- Carries one pair of floor wheels under a band saw that is pushed about the workshop. Each saw has two axles, so 2,400 are needed a year.
- Measured from the axle's middle, it passes two 3 mm steel skirts whose outer faces lie at 270 mm on each side. Their holes are 12.3 mm.
- Outside each skirt runs a wheel, 24 mm wide with a plain 12.3 mm bore, then a washer 2.5 mm thick.
- The wheels turn freely with about 0.5 mm of end play, and must come off with hand tools.
- The saw weighs 185 kg empty, and carries up to 20 kg of coolant and 60 kg of stock. On an uneven floor it may stand on two diagonal wheels: 265 x 9.81 / 2 = 1,300 N at the middle of a wheel.
- Coolant and chips lie on the floor.
- Overall width: 620 mm at most.

Skirts and wheels both have 12.3 mm holes, so a plain 12 mm bright bar fits them as it comes. It is only cut to length, chamfered and cross drilled. Free-cutting steel suits that work, and it is blackened.

The load acts 13.7 mm from the skirt's middle, which gives 1,300 x 13.7 / 170 = 105 MPa of bending. Drawn bar stands several times that, so nothing thicker or harder is needed.

A 3.2 mm hole near each end takes a split pin, which pliers can remove. The holes lie 298.5 mm from the middle. Skirt, wheel and washer end at 270 + 24 + 2.5 = 296.5 mm, and the pin's near side, at about 297 mm, leaves the end play.

At 610 mm overall, 4.9 mm of steel remains outside each hole. Chamfers of 1 mm lead the wheels on.

CAD program (CadQuery, mm):

```python
"""Axle."""

import cadquery as cq

AXLE_D = 12
AXLE_L = 610
COTTER_Y = 298.5

axle = cq.Workplane("XY").cylinder(AXLE_L, AXLE_D / 2).edges("%CIRCLE").chamfer(1)

cotter_holes = (
    cq.Workplane("YZ")
    .pushPoints([(0, -COTTER_Y), (0, COTTER_Y)])
    .circle(3.2 / 2)
    .extrude(AXLE_D, both=True)
)

result = axle.cut(cotter_holes)
```
